A 6 kg rotor is pushed by hand into a motor hub, steel stem first. This piece sits on the stem's end and finds the hub's bore without scratching it. Datum: the stem's end face.

- Stem: 17.98 mm outside, with a 12 mm socket 10 mm deep.
- Hub bore: 18 mm. Its threaded retainer begins 4.7 mm beyond the datum and must not be touched.
- A 7.94 mm threaded bolt slides and turns through the middle.
- It stays put in use, yet can be renewed at the bench.
- Speeds to 3,200 rpm, up to 60 °C, wiped with alcohol.
- 200 a year.

It must be softer than the hub yet stiff enough to hold a press fit, so I turn it from PVDF bar, which also stands alcohol.

The head is 17.8 mm across, just under the stem, so it never binds in the hub once it has done its work. A 2.5 mm radius on the front edge lets it find the bore when it is offered a little to one side. The head is 4.5 mm long and stops 0.2 mm short of the retainer, so its length needs checking.

A plain spigot holds it. At 12.1 mm it is 0.1 over the socket, a squeeze of 0.8%, with no thread or glue to trap dirt. It is 9 mm long, so the head seats before the spigot bottoms, and a 0.5 mm chamfer starts it. The 8.5 mm bore clears the bolt and leaves 1.8 mm of wall in the spigot.

CAD program (build123d, mm):

```python
"""Stem tip."""

from build123d import *

EDGE = 0.5  # chamfer of round edges
TIP_D, TIP_H, TIP_R = 17.8, 4.5, 2.5
TIP_SEAT_D = 12
TIP_SEAT_L = 9
TIP_GRIP = 0.1
TIP_BORE = 8.5
UP = (Align.CENTER, Align.CENTER, Align.MIN)


def rims(part, d):
    """The round edges of one diameter."""
    return part.edges().filter_by(GeomType.CIRCLE).filter_by(lambda e: abs(2 * e.radius - d) < 0.001)


with BuildPart() as tip:
    Cylinder(TIP_D / 2, TIP_H, align=UP)
    fillet(rims(tip, TIP_D).sort_by(Axis.Z)[-1], TIP_R)
    with Locations((0, 0, -TIP_SEAT_L)):
        Cylinder((TIP_SEAT_D + TIP_GRIP) / 2, TIP_SEAT_L, align=UP)
    chamfer(rims(tip, TIP_SEAT_D + TIP_GRIP).sort_by(Axis.Z)[0], EDGE)
    Hole(TIP_BORE / 2)

result = tip.part
```
